- The rear length of a cart's drawbar, from the swivel to the splice with the front length.
- Datum: the swivel axis, at this part's top; distances run forward unless stated.
- Swivel: a 16 mm bolt shoulder. At 40° of swing to either side, a stop meets this part's square end, 12 mm behind the axis and about 29 mm to the side of it. Nothing may pass 21 mm behind it.
- Crossbeam: runs across the cart behind this part. With the cart tipped and the drawbar swung 40°, its lower front edge comes to 32 mm behind the axis, measured along the cart, and 16 mm below the top.
- Front length: a channel 60 mm wide and 34 mm deep, open below, lying inside this part from 355 mm onward. M8 splice bolts on both sides at 372, 396 and 454 mm, 25 mm below the top.
- Pedal lever: 6 mm thick, on an M8 cross bolt at 421 mm, 25 mm down. It comes up through the top and is stopped at 411 and 455 mm.
- Latch post: stands on top at 395 mm, with a tab 18 × 4 mm to locate it.
- Loads: 400 N sideways at 934 mm; 1,800 N down on the post.
- Sheet pieces up to 700 mm; outdoors; 20,000 a year.

The side force gives 374 N m, which the stop and the swivel bolt take as a pair of about 13 kN. In a 4 mm web the bolt bears with 13,000 / (16 × 4) = 203 MPa. That is close to mild steel's 235, so I use S355. The inside bends are 1.5 thicknesses, which asks for cold-forming strip.

The channel is 68.8 mm wide, so the front length fits inside with 0.4 mm a side, and 38 mm deep, so their lower edges are level.

An end cut off square at 12 mm would leave under 4 mm of steel behind the 16.5 mm swivel hole. A tongue runs on to 20 mm and leaves 11.75 mm. The flanges' rear ends are raked back.

The lever's slot is 8 mm wide, and its ends are the lever's stops. A 19 × 4.5 mm slot takes the post's tab for welding. Everything is pierced in the flat blank, in one stroke, then folded on the brake and powder coated after welding.

The part in OpenSCAD (millimetres):

```openscad
/* Rear drawbar. */

$fn = 96;
eps = 0.01;

PLAY = 0.4;  // a side, between folded or sawn pieces and their coats
BAR_W = 60;
BAR_H = 34;
REAR_T = 4;  // the rear channel carries the swivel, its stop and the latch post
S355_BEND = 1.5;  // inside radius, in thicknesses
REAR_W = BAR_W + 2 * (REAR_T + PLAY);
REAR_H = BAR_H + REAR_T;
REAR_ENDS = [-472, 12];
RAKE_TOP = 12;  // the flanges' rear ends are cut back to clear the crossbeam
RAKE = 15;
TONGUE_W = 32;  // the web runs on behind the swivel bolt
TONGUE_END = 20;
SPLICE_Y = [-454, -396, -372];
SPLICE_Z = -25;
SHOULDER_HOLE = 16.5;
POST_Y = -395;
POST_T = 4;
TAB_W = 18;  // the post's foot stands in a slot for welding
TAB_PLAY = 0.5;
LEVER_T = 6;
PEDAL_Y = -421;
PEDAL_SWING = 14;
NECK = [-27, -7];  // the lever's front and rear edge, from the pivot
HEEL = 10;  // its heel in the slot, from the pivot
SLOT_W = LEVER_T + 2;  // 1 mm a side, so that the lever swings freely
SLOT_ENDS = [PEDAL_Y + NECK[0] / cos(PEDAL_SWING) + SPLICE_Z * tan(PEDAL_SWING), PEDAL_Y + HEEL];
M8_HOLE = 9;
REAR_SIDE = [
    [REAR_ENDS[0], 0],
    [REAR_ENDS[0], -REAR_H],
    [REAR_ENDS[1] - RAKE, -REAR_H],
    [REAR_ENDS[1], -RAKE_TOP],
    [REAR_ENDS[1], 0]
];
REAR_SIDE_R = [0, 3, 3, 0, 0];  // corner radii
TONGUE_HALF = [
    [TONGUE_W / 2 + 4, 0],
    [TONGUE_W / 2 + 4, REAR_ENDS[1]],
    [TONGUE_W / 2, REAR_ENDS[1]],
    [TONGUE_W / 2 - 9, TONGUE_END]
];
TONGUE = concat(TONGUE_HALF, [for (i = [3:-1:0]) [-TONGUE_HALF[i][0], TONGUE_HALF[i][1]]]);
TONGUE_R = [0, 0, 2, 10, 10, 2, 0, 0];  // corner radii

// The arc of radius r that rounds the corner b between a and c.
function corner(a, b, c, r) =
    r == 0 ? [b] :
    let (
        u = (a - b) / norm(a - b),
        v = (c - b) / norm(c - b),
        half = acos(u * v) / 2,
        centre = b + (u + v) / norm(u + v) * r / sin(half),
        start = b + u * r / tan(half) - centre,
        turn = sign(cross(b - a, c - b)) * (180 - 2 * half),
        n = ceil(abs(turn) / 360 * $fn)
    )
    [for (i = [0:n])
        let (t = turn * i / n)
        centre + [start[0] * cos(t) - start[1] * sin(t), start[0] * sin(t) + start[1] * cos(t)]];

// A polygon with a radius for each of its corners.
module rounded_polygon(points, radii) {
    n = len(points);
    polygon([
        for (i = [0:n - 1])
            each corner(points[(i + n - 1) % n], points[i], points[(i + 1) % n], radii[i])
    ]);
}

// A U of sheet along y, its web on z = 0, bent at an inside radius of so many thicknesses.
module folded(side, radii, width, t, bend = 1) {
    outer_r = (bend + 1) * t;
    depth = 200;  // reaches well below the flanges

    module core()
        translate([-width / 2 + outer_r, -depth])
            square([width - 2 * outer_r, depth - outer_r]);

    intersection() {
        rotate([90, 0, 90])
            linear_extrude(width + 2, center = true)
                rounded_polygon(side, radii);
        rotate([90, 0, 0])
            linear_extrude(2000, center = true)
                difference() {
                    offset(r = outer_r) core();
                    offset(r = bend * t) core();
                }
    }
}

// What a slot with rounded corners takes out of the web.
module slot(width, length, y) {
    translate([0, y, -10])
        linear_extrude(10 + eps)
            offset(r = 1)
                square([width - 2, length - 2], center = true);
}

module tongue() {
    translate([0, 0, -REAR_T])
        linear_extrude(REAR_T)
            rounded_polygon(TONGUE, TONGUE_R);
}

module side_holes() {
    for (y = concat(SPLICE_Y, [PEDAL_Y]))
        translate([0, y, SPLICE_Z])
            rotate([0, 90, 0])
                cylinder(d = M8_HOLE, h = 2 * REAR_W, center = true);
}

module shoulder_hole() {
    cylinder(d = SHOULDER_HOLE, h = 2 * REAR_H, center = true);
}

difference() {
    union() {
        folded(REAR_SIDE, REAR_SIDE_R, REAR_W, REAR_T, S355_BEND);
        tongue();
    }
    side_holes();
    slot(SLOT_W, SLOT_ENDS[1] - SLOT_ENDS[0], (SLOT_ENDS[0] + SLOT_ENDS[1]) / 2);
    slot(TAB_W + 2 * TAB_PLAY, POST_T + TAB_PLAY, POST_Y);
    shoulder_hole();
}
```
